This part holds the still end of a rod that keeps a small robot arm's tool level. Datum: shoulder axis, x forward, z up, y left from the arm's middle.

- Rod pivot: M3 screw from the right at x −22.1, z 15.5. The rod's bearing ends at y 4; a spacer is cut to suit.
- Support: two 7 mm posts at x −25.5, z −11.5 and −23.5. Their shoulders are at y 12, with spigots 4.98 mm across and 1.3 long (0.3 chamfer), tapped M3.
- A switch roller, y 8.3 to 10.9, must meet a round edge of 4.7 mm radius about the pivot.
- Keep clear of a 28 mm hub on the axis, a motor ahead of x −21.2 below z −16.5, and the arm's side from y 12.5.

Loads: 21 N from the rod; 130 N on the upper post when the arm hits its stop. Indoors, 600 a year.

The pivot, the posts and the cam edge all lie in one plane, so a flat plate does the job. I cut it by laser from 3 mm 6061-T6, which gives the M3 pivot screw six turns of thread. With its left face on the posts at y 12 the plate reaches to y 9, and the roller bears on 1.9 mm of its edge.

The posts' seats are milled from the pivot hole, because their position sets the rod's geometry. They are 5 mm across and 1.5 deep, so the spigots don't bottom. The stop's 130 N on 5 × 1 mm of spigot is 26 MPa. The seats, and not the screws in their 3.4 mm holes, locate the plate.

The front edge steps back to x −21.7 below, 0.5 mm from the motor, and passes the hub's rim with 2.7 mm to spare. The end round the pivot is simply the 4.7 mm radius that the roller needs.

CAD program (CadQuery, mm):

```python
"""Anchor. The origin is on the shoulder axis at the brief's y 12; x is forward, y up (the brief's z) and z to the right, so z = 0 is the left face, on the posts."""

import math
import cadquery as cq


def polar(r, angle, about=(0, 0)):
    return (about[0] + r * math.cos(math.radians(angle)), about[1] + r * math.sin(math.radians(angle)))


ANCHOR_R, ANCHOR_ANGLE = 27, 145  # the rod's pivot, from the shoulder axis
LINK_T = 3
M3 = 3
CLEAR = {M3: 3.4}
ANCHOR_SCREWS = [(-25.5, -11.5), (-25.5, -23.5)]
SPIGOT_D = 5
SPIGOT_SEAT = 1.5
ANCHOR_PIVOT = polar(ANCHOR_R, ANCHOR_ANGLE)
ANCHOR_OUTLINE = [(-21.7, -28, 1.5), (-21.7, -14, 2), (-16, -8, 2), (-18, 14, 0), (-25, 17.5, 0), (-32, 9, 2), (-32, -28, 2)]
EYE_R = 4.7  # round a tapped pivot; on the anchor it is the cam of the shoulder's switch
KINKS = [(-17.94, 13.33), (-26.81, 15.30)]  # where the eye meets the outline


def upright(x, y):
    """Selects the upright edge at (x, y)."""
    return cq.selectors.NearestToPointSelector((x, y, LINK_T / 2))


def rounded(corners):
    """A plate through (x, y, radius) corners."""
    plate = cq.Workplane("XY").polyline([c[:2] for c in corners]).close().extrude(LINK_T)
    for x, y, r in corners:
        if r:
            plate = plate.edges(upright(x, y)).fillet(r)
    return plate


eye = cq.Workplane("XY").center(*ANCHOR_PIVOT).circle(EYE_R).extrude(LINK_T)

# For the posts' spigots, opening on the left face
spigot_seats = cq.Workplane("XY").pushPoints(ANCHOR_SCREWS).circle(SPIGOT_D / 2).extrude(SPIGOT_SEAT)

anchor = (
    rounded(ANCHOR_OUTLINE)
    .union(eye)
    .edges(upright(*KINKS[0]) + upright(*KINKS[1]))
    .fillet(2)
    .faces(">Z")
    .workplane(origin=(0, 0, 0))
    .pushPoints([ANCHOR_PIVOT])
    .hole(M3)
    .pushPoints(ANCHOR_SCREWS)
    .hole(CLEAR[M3])
    .cut(spigot_seats)
)

result = anchor
```
